- Back of a hand-held controller. It carries an air pump, two valves and a battery cell, also through a 0.8 m fall.
- Datum: centre of the seam with the front half, z toward the front. Up to 20 mm of depth behind it.
- Front half: 120 × 118 mm, corners R28, with a 1.35 mm skirt and 2.2 mm deep rebate. Its screw posts end at (±42.5, ±46.5), z 17.5, for 2.9 × 9.5 screws. A curved rib in it, at x −38.5, presses about 1 mm into the pump's foam from the front; two more, at x ±24, shut the cell in with 0.2 mm play.
- Pump, 56 mm long from x −52, axis at y 19.5, z 0; foam sleeve 30.4 mm across, x −50 to −24. It needs room air and must not rattle.
- Cell 18.6 × 68 mm along x, centred at (0, 44.5), axis z −5.1, on 1 mm tape.
- Valves 15 wide, 13 high, 26 long, at x 18 and 41, y −26.5 to −0.5, centred on z 0. Their clamp's foot, held by a 2.2 × 6.5 screw, stands at (29.5, −17.5), z −4.1.
- Air socket in the lower wall at x −20, z 0: 11 mm hexagon, flanges 15 mm across and 2.9 mm apart.
- 20,000 a year.

Pump, valves and cell have to stay put without a bracket each, so the cradles are moulded into the shell. It is ABS, injection-moulded and parted at the seam. The wall is 2.6 mm, which fits the socket's flanges with 0.3 mm to spare, and the shell is 18 mm deep. Ribs are 1.3 mm thick at the tip and, with their draft, up to 1.6 mm at the root, 0.6 of the wall, to limit sink marks.

Two curved ribs, and the front half's one against them, press about 1 mm into the pump's foam, so it is held only through foam. Stops stand 0.8 mm off both its ends: the running pump doesn't touch them, but in a fall they catch it. The valves don't shake, so their stops stand only 0.3 mm off. Two ribs cradle the cell with 0.2 mm play, and the front half's two shut it in.

Hollow posts bring the short case screws up to the front's posts, on 2 mm floors. A tongue 2 mm high enters the front's skirt and breaks off at the air socket.

Five slots of 18 × 1.6 mm let the pump breathe.

CAD program (CadQuery, mm):

```python
"""Rear shell. The origin lies 30 mm in front of the brief's datum: the seam is at z = -30 here."""

import math
import cadquery as cq

DRAFT, PLAY = 0.6, 0.15  # PLAY: a side, between mouldings that run or slip
INNER_OUTSIDE, INNER_NIPPLE = 5, 5  # 3 x 5 tube
INNER_BEND = 3 * INNER_OUTSIDE  # radius of every bend in the controller
SOCKET_FLATS = 11
SOCKET_FLANGE = 15
SOCKET_LIP = 1.8
CASE_W, CASE_H, CASE_R = 120, 118, 28
CASE_DEPTH, PARTING, REAR_EDGE = 48, -30, 6
WALL = 2.6
CASE_DRAFT = 1
RIB = 1.3
LIP, LIP_WALL, LIP_PLAY = 2, 1.35, 0.2  # the front shell's skirt over the rear shell's tongue
FLOOR = WALL - CASE_DEPTH
CASE_SCREWS, TOWER_TOP = [(x, y) for x in (-42.5, 42.5) for y in (-46.5, 46.5)], -12.5
SMALL_SCREW, CASE_SCREW = (2.2, 6.5), (2.9, 9.5)
AIR_X = -20
PUMP_AT = (-52, 19.5)
MOTOR = (24.4, 30)
PUMP_HEAD = (27, 26)
SLEEVE = (3, 26)
VALVE_X, VALVE_HEAD, VALVE_COIL, VALVE_W, VALVE_H = 18, 8, 18, 15, 13
STOP_RIB, PUMP_STOP, VALVE_STOP = 12, (0.8, 6), (0.3, 5)  # length of the ribs that stand end-on before pump and valves; their play, and how far off the axis
CLAMP_LEG = 12
VALVE_PAD = (12, 8, 2)
FOAM_SQUEEZE = 0.32
TEE_ARM = 3  # from its middle to the root of each nipple
CELL_Y, CELL, CELL_TAPE = 44.5, (18.6, 68), (50, 8, 1)
CELL_RIBS = (-29, 29)
VENTS, VENT = [(26 + 4 * k, 12) for k in range(5)], (18, 1.6)


def tan(angle):
    return math.tan(math.radians(angle))


AIR_PORT = (AIR_X, -CASE_H / 2 - PLAY - SOCKET_LIP, PARTING)  # the socket's mouth


def outline(inset):
    """The outline of the case, on the seam."""
    profile = cq.Sketch().rect(CASE_W - 2 * inset, CASE_H - 2 * inset).vertices().fillet(CASE_R - inset)
    return cq.Workplane("XY", origin=(0, 0, PARTING)).placeSketch(profile)


def rear_half(inset=0):
    """The rear half of the case, from the seam to its face, or the room in it."""
    depth = CASE_DEPTH + PARTING - inset
    return outline(inset).extrude(-depth, taper=CASE_DRAFT).faces("<Z").edges().fillet(REAR_EDGE - inset)


def air_notch():
    flats = SOCKET_FLATS + 2 * PLAY
    return (
        cq.Workplane("XZ", origin=AIR_PORT)
        .polygon(6, flats / math.cos(math.radians(30)))
        .extrude(-(SOCKET_LIP + WALL + 1.5))
    )


def boss(points, root, tip, diameter):
    """Drafted posts between two heights; the diameter is that of the tip."""
    height = tip - root
    return (
        cq.Workplane("XY", origin=(0, 0, root))
        .pushPoints(points)
        .circle(diameter / 2 + height * tan(DRAFT))
        .extrude(height, taper=DRAFT)
    )


def pilot(at, mouth, depth, screw):
    """The hole for a thread-forming screw, with its lead-in; depth is negative for one that points down."""
    radius, step = 0.39 * screw[0], math.copysign(0.4, depth)
    return (
        cq.Workplane("XZ")
        .polyline([(0, 0), (radius + 0.3, 0), (radius, step), (radius - abs(depth) * tan(0.3), depth), (0, depth)])
        .close()
        .revolve(360, (0, 0, 0), (0, 1, 0))
        .translate((*at, mouth))
    )


def rib(x, y, span, root, tip, turn=0):
    """A drafted rib, along y unless it is turned."""
    height = tip - root
    spread = 2 * height * tan(DRAFT)
    return (
        cq.Workplane("XY", origin=(x, y, root))
        .transformed(rotate=(0, 0, turn))
        .rect(RIB + spread, span + spread)
        .extrude(height, taper=DRAFT)
    )


def lying(y, z, diameter):
    """A cylinder along x."""
    return cq.Workplane("YZ", origin=(0, y, z)).circle(diameter / 2).extrude(CASE_W / 2, both=True)


SLEEVE_D = MOTOR[0] + 2 * SLEEVE[0]
CRADLE_D = SLEEVE_D - 2 * FOAM_SQUEEZE * SLEEVE[0]
SLEEVE_RIBS = [PUMP_AT[0] + 4.5, PUMP_AT[0] + 26.5]
CELL_Z = FLOOR + CELL_TAPE[2] + CELL[0] / 2
VALVE_TOP = PARTING + VALVE_H / 2
CLAMP_Z = VALVE_TOP + (1 - FOAM_SQUEEZE) * VALVE_PAD[2]
CLAMP_SEAT = CLAMP_Z - CLAMP_LEG
VALVE_PITCH, VALVE_RUN = TEE_ARM + INNER_NIPPLE + INNER_BEND, INNER_BEND + INNER_NIPPLE
VALVE_Y = PUMP_AT[1] - VALVE_RUN - VALVE_HEAD / 2  # the middle of their heads
COIL_Y = VALVE_Y - (VALVE_HEAD + VALVE_COIL) / 2
VALVE_XS, CLAMP_AT = (VALVE_X, VALVE_X + VALVE_PITCH), (VALVE_X + VALVE_PITCH / 2, COIL_Y)


def screw_wells():
    heads = boss(CASE_SCREWS, -CASE_DEPTH - 1, TOWER_TOP - 2, 6.2)
    shanks = (
        cq.Workplane("XY", origin=(0, 0, TOWER_TOP - 3))
        .pushPoints(CASE_SCREWS)
        .circle(CASE_SCREW[0] / 2 + 0.15)
        .extrude(4)
    )
    return [heads, shanks]


def vents():
    """The vents through which the pump breathes; they reach 1 mm into the room."""
    depth = WALL + 1
    spread = 2 * depth * tan(2)
    return (
        cq.Workplane("XY", origin=(0, 0, FLOOR - depth))
        .pushPoints(VENTS)
        .slot2D(VENT[0] + spread, VENT[1] + spread, 90)
        .extrude(depth + 1, taper=2)
    )


# Back of the case with the cradles of pump, valves and cell
# the tongue is the inner half of the wall, and stops at the air socket
tongue = (
    outline(LIP_WALL + LIP_PLAY)
    .extrude(LIP, taper=CASE_DRAFT)
    .cut(outline(WALL).extrude(LIP))
    .cut(cq.Workplane("XY", origin=(AIR_X, -CASE_H / 2, PARTING)).rect(SOCKET_FLANGE + 2, 4 * WALL).extrude(LIP))
)
root = FLOOR - 0.5
posts = [boss(CASE_SCREWS, root, TOWER_TOP, 9), boss([CLAMP_AT], root, CLAMP_SEAT, 4.8)]
clamp_pilot = pilot(CLAMP_AT, CLAMP_SEAT, FLOOR + 0.5 - CLAMP_SEAT, SMALL_SCREW)
cradles = [rib(x, PUMP_AT[1], CRADLE_D + 2, root, PARTING - 3).cut(lying(PUMP_AT[1], PARTING, CRADLE_D)) for x in SLEEVE_RIBS]
cradles += [rib(x, CELL_Y, CELL[0] + 2.2, root, CELL_Z - 3).cut(lying(CELL_Y, CELL_Z, CELL[0] + 0.4)) for x in CELL_RIBS]
beds = (
    cq.Workplane("XY", origin=(0, 0, PARTING))
    .pushPoints([(x, COIL_Y) for x in VALVE_XS])
    .box(VALVE_W + 0.4, VALVE_COIL, VALVE_H)
)
bed_top = PARTING - VALVE_H / 2 + 2.8
cradles += [rib(CLAMP_AT[0], COIL_Y + dy, VALVE_PITCH + VALVE_W + 3.2, root, bed_top, 90).cut(beds) for dy in (-6.5, 6.5)]
# Stops at both ends keep pump and valves in their cradles when the case is dropped; the running pump doesn't touch them
pump, valve = MOTOR[1] + PUMP_HEAD[1], VALVE_HEAD + VALVE_COIL
stops = [
    rib(PUMP_AT[0] + pump / 2 + end * ((pump + STOP_RIB) / 2 + PUMP_STOP[0]), PUMP_AT[1] + side * PUMP_STOP[1], STOP_RIB, root, bed_top, 90)
    .intersect(rear_half(WALL / 2))
    for end in (-1, 1)
    for side in (-1, 1)
]
stops += [
    rib(x + VALVE_STOP[1], VALVE_Y - VALVE_COIL / 2 + end * ((valve + STOP_RIB) / 2 + VALVE_STOP[0]), STOP_RIB, root, bed_top)
    for x in VALVE_XS
    for end in (-1, 1)
]

shell = rear_half().cut(rear_half(WALL))
for part in [tongue, *posts, *cradles, *stops]:
    shell = shell.union(part)
for tool in [air_notch(), *screw_wells(), vents(), clamp_pilot]:
    shell = shell.cut(tool)

result = shell
```
